This cover closes the electronics on the back of a body-worn drive unit, over a flat plate 164 mm wide and 102 mm high; all positions run from the middle of the plate's lower edge, and depths from its face. Under it lie two servo drives (42 × 34, 15 deep, at ±46, 68 up) whose leads rise to 30 mm, but only to 26 mm between the drives, where the fan sits, a board 100 × 40 centred 26 up and under 16 deep, and a 40 × 40 × 10 fan with holes on a 32 mm square, centred 68 up, which the cover carries outside those leads. It also holds two 12 mm sockets facing down (±61, 8.7 deep), a 7 mm button and a 6 mm lamp on the right side (81 and 83 up, 26 and 12 deep), and two sheet guards by M3 screws at ±69, 24 up, 25 deep; the plate has M3 threads at ±76.5, 7.5 and 95.5 up. Twenty a year, in dry rooms, with knocks from chairs.

At 20 a year a mould can't pay, and the shape has bosses, and openings on three sides, so I print it in PA12 powder with 2 mm walls.

Only the drives' leads, the fan and the button need the depth. The cover is therefore 19 mm deep over the board and steps out to 41 mm between 45 and 91 mm up. Full depth everywhere would put a bigger box on the wearer's back for nothing. The fan screws to the inside of the step, behind seven 3 mm slots.

The four fixing screws sit at the bottom of 9.4 mm posts, with 4 mm of nylon under each head. M3 × 8 screws then reach 4 mm into the plate, and no long screws are needed. The guards stand on 9 mm bosses, 6 mm off the face, each with a 4 mm hole for a melted-in insert and a 4 mm rib below it, so that a knock isn't carried by the boss alone. Outer edges are rounded by 1.2 mm.

CAD program (build123d, mm):

```python
"""Rear cover. y runs from the plate's middle to the wearer's left, z up from its lower edge; the plate's face lies at x = OUTER_X, and depth runs from there along -x."""

from build123d import *

UNIT_W = 164
PLATE_T = 4.76
BODY_D = 54
WALL = 2
OUTER_X = -BODY_D - PLATE_T
COVER_X, COVER_Z = -78, (2, 101)
STEP_X, STEP_Z = -100, (45, 91)
GUARD_OFF = 6
START_AT, LAMP_AT = (-85, 81), (-71, 83)  # x, z on the cover's right side
COVER_SCREWS = [(y, z) for y in (-76.5, 76.5) for z in (7.5, 95.5)]
GUARD_Y, GUARD_Z = 69, 24
FAN_HOLES = 32
FAN_BORE = 37
FAN_Z = 68
LEG_SOCKET = (-67.5, 61)
SOCKET_D = 12
CLEAR = {2: 2.4, 3: 3.4, 4: 4.5}


def block(x, y, z):
    """A box between two values on each axis."""
    return Solid.make_box(*(max(v) - min(v) for v in (x, y, z)), Plane((min(x), min(y), min(z))))


def rod(start, way, d, length):
    return Solid.make_cylinder(d / 2, length, Plane(start, z_dir=way))


def grid(size):
    return [(x * size[0] / 2, y * size[1] / 2) for x in (-1, 1) for y in (-1, 1)]


CUT = Mode.SUBTRACT
SIDES = (-1, 1)
HALF_W = UNIT_W / 2
GUARD_SCREWS = [(side * GUARD_Y, GUARD_Z) for side in SIDES]


def cover_body(inset):
    """The stepped cover's outside, or with a wall's thickness the room in it."""
    (z0, z1), (s0, s1) = COVER_Z, STEP_Z
    with BuildPart(mode=Mode.PRIVATE) as body:
        with BuildSketch(Plane.XZ):
            Polygon((OUTER_X, z0 + inset), (OUTER_X, z1 - inset), (COVER_X + inset, z1 - inset), (COVER_X + inset, s1 - inset), (STEP_X + inset, s1 - inset), (STEP_X + inset, s0 + inset),
                    (COVER_X + inset, s0 + inset), (COVER_X + inset, z0 + inset), align=None)
        extrude(amount=HALF_W - inset, both=True)
        if not inset:
            fillet([edge for edge in body.edges() if edge.center().X < OUTER_X - 0.1], 1.2)
    return body.part


with BuildPart() as cover:
    add(cover_body(0))
    add(cover_body(WALL), mode=CUT)
    for y, z in COVER_SCREWS:
        add(rod((OUTER_X, y, z), (-1, 0, 0), 9.4, OUTER_X - COVER_X - 1))
        add([rod((OUTER_X, y, z), (-1, 0, 0), CLEAR[3], 5), rod((OUTER_X - 4, y, z), (-1, 0, 0), 6.4, 20)], mode=CUT)
    for y, z in GUARD_SCREWS:
        add(rod((COVER_X + 1, y, z), (-1, 0, 0), 9, GUARD_OFF + 1))
        add(block((COVER_X + 1, COVER_X - GUARD_OFF), (y - 2, y + 2), (COVER_Z[0] + 1.5, z)))  # a rib behind the guard
        add(rod((COVER_X - GUARD_OFF, y, z), (1, 0, 0), 4, 6), mode=CUT)
    with BuildSketch(Plane.YZ.offset(STEP_X)):  # the fan's grille and screws
        with Locations((0, FAN_Z)):
            with GridLocations(0, 5, 1, 7):
                Rectangle(FAN_BORE, 3)
            Circle(FAN_BORE / 2 - 0.5, mode=Mode.INTERSECT)
            with Locations(*grid((FAN_HOLES, FAN_HOLES))):
                Circle(CLEAR[3] / 2)
    extrude(amount=WALL, mode=CUT)
    add([rod((LEG_SOCKET[0], side * LEG_SOCKET[1], COVER_Z[0]), (0, 0, 1), SOCKET_D + 0.3, WALL) for side in SIDES], mode=CUT)
    add([rod((x, -HALF_W, z), (0, 1, 0), d, WALL) for (x, z), d in ((START_AT, 7.3), (LAMP_AT, 6.3))], mode=CUT)

result = cover.part
```
